Please design the metering element of a hand-set flow control valve. It slides 6 mm on its axis; z = 0 is the metering edge, outward is open.

It runs in a fixed 8 mm bore from z = -5.5 to 0, and in a spool's 8 mm bore from z = 13.5 to 29.5; the spool can move out a further 4.5 mm. Supply oil stands between the two bores. The outlet chamber lies inward, free to z = -12. The spring chamber beyond the spool must receive outlet pressure slowly enough to damp the spool. A hollow rod screws in from outside with an M5 stud, 7.8 long. Its shoulder stands at z = 47.7 when shut, and it needs outlet pressure too. A spring, 8.6 mm inside, slips over the element.

At a constant 0.55 MPa drop it must pass at least 35 L/min fully open and almost nothing shut, with fine control near shut. Pressure must not push it along. We need 3,000 a year.

One diameter, 7.98 mm over the whole 56 mm length, and a hollow core keep pressure from driving it either way. 16MnCr5 is case-hardened for the sliding surface and metering edges, while the M5 thread is left soft and tough.

Two 60° V notches, 5 wide and 7.5 deep, open gradually. Shut, their tips lie 0.8 mm behind the edge. After 6 mm, 5.2 mm of each is exposed, 30 mm² together. At 0.55 MPa and a flow coefficient of 0.65 that passes about 42 L/min. The notches' parallel mouths leave sturdy prongs between them.

Metered oil leaves inward between the prongs, and the 4.8 mm bore carries outlet pressure outward to the rod. A single 1 mm cross hole, 44 mm from the rim, feeds the spring chamber and damps the spool. Even when shut it stays clear of the spool's end. Eight shallow grooves balance pressure round the part where it runs in the spool.

CAD program (OpenSCAD, mm):

```openscad
// Throttle. Here z = 0 is its rim, which stands 8.3 mm inward of the metering edge when shut.

$fn = 96;

LAP_PLAY = 0.02;
EDGE = 0.3;
THROTTLE_BORE = 8;
THROTTLE_D = THROTTLE_BORE - LAP_PLAY;
THROTTLE_L = 56;
RIM_L = 0.8;
NOTCH_DEPTH = 7.5;
NOTCH_ANGLE = 60;
NOTCH_W = 5;
NOTCH_SIDE = NOTCH_DEPTH - NOTCH_W / 2 / tan(NOTCH_ANGLE / 2);
CUP_BORE = 4.8;
CUP_DEPTH = 45.5;
JET_D = 1;
JET_Z = 44;
GROOVE_ZS = [19:3:40];
GROOVE_W = 0.6;
GROOVE_D = 7.4;
STUD_M = 5;
STUD_PITCH = 0.8;
STUD_TAP = 9;
eps = 0.01;

function slope(length, angle) = length * tan(angle);

// Half the section of a round piece, from [diameter, z] corners.
module half_section(corners) {
    polygon([for (c = corners) [c[0] / 2, c[1]]]);
}

// A hole along +z that ends in the drill's point.
module drill(d, depth, point = 180) {
    rotate_extrude()
        half_section([
            [0, -eps], [d, -eps], [d, depth],
            [0, depth + slope(d / 2, 90 - point / 2)]
        ]);
}

half = NOTCH_W / 2;
core = STUD_M - STUD_PITCH;

module body() {
    rotate_extrude()
        difference() {
            half_section([
                [THROTTLE_D - 2 * EDGE, 0], [THROTTLE_D, RIM_L],
                [THROTTLE_D, THROTTLE_L - EDGE], [THROTTLE_D - 2 * EDGE, THROTTLE_L],
                [STUD_M, THROTTLE_L], [STUD_M, THROTTLE_L - STUD_TAP],
                [core, THROTTLE_L - STUD_TAP], [core, 0]
            ]);
            // Balancing grooves, where it runs in the spool
            for (z = GROOVE_ZS)
                translate([GROOVE_D / 2, z])
                    square([THROTTLE_D, GROOVE_W]);
        }
}

module throttle() {
    difference() {
        body();
        drill(CUP_BORE, CUP_DEPTH, 140);
        // Two V notches with parallel mouths: 30 mm2 when fully open
        rotate([90, 0, 90])
            linear_extrude(2 * THROTTLE_D, center = true)
                polygon([
                    [-half, -eps], [half, -eps], [half, NOTCH_SIDE],
                    [0, NOTCH_DEPTH], [-half, NOTCH_SIDE]
                ]);
        // Outlet pressure reaches the spring chamber only through this jet, which damps the spool
        translate([0, 0, JET_Z])
            rotate([0, 90, 0])
                drill(JET_D, THROTTLE_D);
    }
}

throttle();
```
